On a welding robot's elbow sits a wire feeder. Design the carrier between them, 300 a year.

Zero height is the elbow's flat pad; x runs with the wire, y to the left. The pad spans x = 17 to 121 and y = ±45, with four M6 threads at x = 56 and 80, y = -28 and 0. The welding lead comes up through the pad at (105, 22), in a grommet 29 mm wide that must stay clear.

It carries:
- the feeder, on an insulating plate, by two screws in 8 mm insulating bushes at (-30, 59) and (66, 59), fitted from below
- a post for the wire conduit: two M6 at x = -142, y = 25 and 47
- a gas valve: two M4 at x = -105 and -75, y = -28
- a sensor socket: two M3 at x = 58 and 66, y = -14
- a cable-tie mount: one M4 at (2, -41)
- cables through a 20 mm hole at (36, -14)

The equipment weighs 10 kg. The conduit may be pulled up or down with 200 N at x = -282.

The conduit's pull decides the section, as its lever to the pad's first screws is 338 mm when it pulls upward. A flat 5 mm sheet would see 200 x 338 / 537 = 126 MPa there and flex at every tug. With both long edges bent down it becomes a channel 142 mm wide and 28 mm deep. That is about 30 times as stiff, at 33 MPa.

It is S355, laser-cut and bent twice, with an inner radius of 7.5 mm. The sheet runs from x = -172 to 90. Its legs stand well outside the ±45 mm pad and leave room for the bushes and their screws.

The bushes get 8.2 mm holes, so the live feeder never touches the steel. The post, the valve and the pad's screws have clearance holes; the socket and the tie mount screw into threads in the sheet. Holes near the bends are drilled afterwards, since bending would pull them out of round. Then the bracket is painted.

The model, in CadQuery:

```python
"""Feeder bracket. A channel, open downward; z = 0 lies on the housing's pad."""

import cadquery as cq

CLEAR = {3: 3.4, 4: 4.5, 5: 5.5, 6: 6.6, 8: 9, 10: 11, 12: 13.5, 16: 18}
BRACKET_X, BRACKET_Y, BRACKET_T, BRACKET_LEG, BEND_R = (-172, 90), (-62, 80), 5, 28, 7.5
BRACKET_SCREWS = [(x, y) for x in (56, 80) for y in (-28, 0)]
SERVICES_HOLE = (36, -14, 20)
FEEDER_SCREWS = [(-30, 59), (66, 59)]
BUSH_HOLE = 8.2
CRASH_SOCKET_AT = (70, -14)
CRASH_SOCKET_SCREWS = [(-12, 0), (-4, 0)]
WIRE_Y = 36
CONDUIT_X = -170
VALVE_AT = (-90, -28)
HOSE_TIE = (2, -41)

CONDUIT_SCREWS = [(CONDUIT_X + 28, WIRE_Y + s * 11) for s in (-1, 1)]
VALVE_SCREWS = [(VALVE_AT[0] + s * 15, VALVE_AT[1]) for s in (-1, 1)]
BRACKET_HOLES = [(CLEAR[6], BRACKET_SCREWS + CONDUIT_SCREWS), (CLEAR[4], VALVE_SCREWS), (SERVICES_HOLE[2], [SERVICES_HOLE[:2]])]
BRACKET_CUTS = [
    (4, [HOSE_TIE]),  # tie mount, M4
    (BUSH_HOLE, FEEDER_SCREWS),  # bushes
    (3, [(CRASH_SOCKET_AT[0] + x, CRASH_SOCKET_AT[1]) for x, _ in CRASH_SOCKET_SCREWS]),  # sensor socket, M3
]

(y0, y1), t, low = BRACKET_Y, BRACKET_T, BRACKET_T - BRACKET_LEG
bracket = (
    cq.Workplane("YZ", origin=(BRACKET_X[0], 0, 0))
    .polyline([(y0, low), (y0 + t, low), (y0 + t, 0), (y1 - t, 0), (y1 - t, low), (y1, low), (y1, t), (y0, t)])
    .close()
    .extrude(BRACKET_X[1] - BRACKET_X[0])
)
bracket = bracket.edges("|X").filter(lambda e: abs(e.Center().z) < 0.01).fillet(BEND_R)
bracket = bracket.edges("|X and >Z").fillet(BEND_R + t)
for d, at in BRACKET_HOLES + BRACKET_CUTS:
    bracket = bracket.faces(">Z").workplane(origin=(0, 0, t)).pushPoints(at).hole(d)

result = bracket
```
